The sheet-metal wet chamber of a wafer grinder stands on four supports, which hold its pan level 125 mm above a cast-iron bed. From the index table's axis they stand at x ±395, y -370 mm and at x ±430, y 150 mm, where the bed has M10 threads 25 mm deep; the pan above is 1.52 mm sheet with 9 mm holes, held by M8 x 16 screws put in from inside over 1 mm sealing washers. Chamber and standing water weigh about 100 kg by estimate, which two opposite supports may have to bear alone, and grinding water can drip on them; at four a machine, 120 are made a year.

Rocking on two supports puts about 500 N on one. Its foot bears on the bed over a ring from 10 to 21 mm: 500 / 268 mm² = 1.9 MPa. Strength therefore decides nothing; height, threads and a grip for the spanner do.

I take 304 hexagon bar, 22.2 mm across flats. The flats let a spanner tighten the post into the bed, and only the two ends have to be turned. Dripping water does not rust it, so it needs passivating but no coating.

Below, a 16 mm M10 stud fits the 25 mm thread without touching its end. A groove of 7.8 mm beside the shoulder gives the thread a run-out, so the post seats on its face and stands square. On top an M8 thread 22 mm deep takes the 13.5 mm of screw that pass sheet and washer. All posts measure 125 mm from shoulder to top, so the pan lies level.

CAD program (FreeCAD, mm):

```python
"""Pan post."""

import math
import FreeCAD as App
import Part
from FreeCAD import Vector

BEVEL = (1, 1)
BED_Z = 800
DEEP = {3: 10, 4: 10, 5: 14, 6: 15, 8: 22, 10: 25, 12: 30, 16: 33, 20: 45}  # blind tapped holes
HEX_BAR = 22.225
PAN_Z = 925


def hexagon(across, z0, z1):
    radius = across / 2 / math.cos(math.pi / 6)
    corners = [
        Vector(radius * math.cos(k * math.pi / 3), radius * math.sin(k * math.pi / 3), z0)
        for k in range(6)
    ]
    outline = Part.makePolygon(corners + corners[:1])
    return Part.Face(outline).extrude(Vector(0, 0, z1 - z0))


def turned(*profile):
    """Revolves a closed profile of (diameter, z) about z."""
    points = [Vector(d / 2, 0, z) for d, z in profile]
    section = Part.Face(Part.makePolygon(points + points[:1]))
    return section.revolve(Vector(0, 0, 0), Vector(0, 0, 1), 360)


POST_STUD, POST_RELIEF = 16, (10, 7.8, -3, 0)


def post_outside(length):
    """A hexagon post that stands on z = 0 with its M10 stud below."""
    stud, relief, z0, z1 = POST_RELIEF
    across, along = BEVEL
    return [
        (stud - 2 * across, -POST_STUD),
        (stud, -POST_STUD + along),
        (stud, z0),
        (relief, z0),
        (relief, z1),
        (21, 0),
        (26, 1.5),
        (26, length - 1.5),
        (21, length),
    ]


length = PAN_Z - BED_Z
screw = 8

post = turned(*post_outside(length), (0, length), (0, -POST_STUD))
post = post.common(hexagon(HEX_BAR, -POST_STUD, length))
post = post.cut(Part.makeCylinder(screw / 2, DEEP[screw], Vector(0, 0, length - DEEP[screw])))

result = post.removeSplitter()
Part.show(result)
```
